Design the pivot pin for both ends of the insulating links that drive the contacts of a vacuum breaker; there are two on each of three poles, or 9,000 a year. Each pin passes a 5 mm glass-epoxy link, a steel arm 10 mm thick (9.6 mm at the lower end) and a second 5 mm link, all with 10 mm holes, and the links need a few tenths of a millimetre of side play. A pair of links pulls with 1,040 N while the arm swings 40° in about 30 ms, for 10,000 operations in a dry tank, and the pin must come out again when a pole is changed.

At 9,000 a year a plain headed pin suits cold heading: the head is upset from C45 wire and the clip's groove is rolled, so no metal is cut away.

The shank is 9.9 mm, a running fit in the 10 mm holes. The soft partner is the laminate: 520 N on 9.9 × 5 mm is 10.5 MPa. The steel has an easy life, with 520 N / 77 mm² = 7 MPa in shear at each side of the arm.

From the head to the groove there are 20.6 mm. Links and arm fill at most 20 mm of that, which leaves at least 0.6 mm of play, so the links can't be pinched. The head is 15 mm across and 3 mm thick, and overlaps the link's hole by 2.5 mm all round.

An 8 mm groove takes a standard snap-on clip, which comes off without harm to the pin. The groove lies outside the second link, where the pin carries no bending.

The model, in build123d:

```python
"""Link pin."""

from build123d import *

CRANK_T = 10
LINK_T = 5


def outline(points, plane=Plane.XY):
    """A closed outline through (u, v) or (u, v, corner radius)."""
    with BuildSketch(plane) as sketch:
        with BuildLine():
            Polyline(*[p[:2] for p in points], close=True)
        make_face()
        for u, v, radius in (p for p in points if len(p) == 3):
            fillet(sketch.vertices().sort_by_distance((u, v, 0))[0], radius)
    return sketch.sketch


def steps(z, *lengths):
    """The half section of a shaft that starts at z, from (diameter, z at which it ends), with both ends chamfered."""
    points, edge = [(0, z)], 0.5
    for d, end, *radius in lengths:
        points += [(d / 2, z, *radius), (d / 2, end, *radius)]
        z = end
    (r0, z0), (r1, z1) = points[1], points[-1]
    return outline([points[0], (r0 - edge, z0), (r0, z0 + edge), *points[2:-1], (r1, z1 - edge), (r1 - edge, z1), (0, z1)], Plane.XZ)


LINK_PIN_D, LINK_GRIP = 9.9, CRANK_T + 2 * LINK_T + 0.6
LINK_GROOVE = (8, LINK_GRIP + 1.05)  # for DIN 6799 8: across, far side

with BuildPart() as pin:
    revolve(steps(-3, (15, 0), (LINK_PIN_D, LINK_GRIP), LINK_GROOVE, (LINK_PIN_D, LINK_GRIP + 4)), Axis.Z)

result = pin.part
```
